Short uprights join the low lengthwise beams of a welded rover frame to the flat cross members above them. Eight are needed a year.

- Distance between the beam's top and the cross member's underside: 115 mm.
- Both neighbours are 30 mm wide where the upright meets them.
- When one wheel takes a hard blow, the beam pushes sideways with 350 N for each upright, 23 mm below the upright's lower end.
- A moving wheel carrier passes 30 mm from the upright's axis.
- Both ends are closed by the neighbours once welded on.

The sideways push decides the section: 350 N x 138 mm gives 48 N m at the top weld. A 30 x 30 x 1.5 mm square tube has a section modulus of 1464 mm³, so it sees 33 MPa, little for S235. It also matches both neighbours' width and stays clear of the wheel carrier.

The piece is sawn square to 115 mm and needs no end preparation. Its one feature is a 4 mm hole halfway up one side. Without it, air shut in by the second weld would blow out through the molten bead.

CAD program (CadQuery, mm):

```python
"""Post, drawn lying along x with the origin at its middle."""

import cadquery as cq

TUBE, TUBE_R = 30, 3
TUBE_WALL = 1.5
VENT_D = 4  # lets the air out of closed tubes in welding
SPINE_Z = 150
BAR_Z = 295
SPINE_TOP = SPINE_Z + TUBE

POST_L = BAR_Z - SPINE_TOP
length = POST_L
height = TUBE

bore = (
    cq.Workplane("XY")
    .box(length, TUBE - 2 * TUBE_WALL, height - 2 * TUBE_WALL)
    .edges("|X")
    .fillet(TUBE_R - TUBE_WALL)
)
vent = cq.Workplane("XY").circle(VENT_D / 2).extrude(-height / 2)

result = (
    cq.Workplane("XY")
    .box(length, TUBE, height)
    .edges("|X")
    .fillet(TUBE_R)
    .cut(bore)
    .cut(vent)
)
```
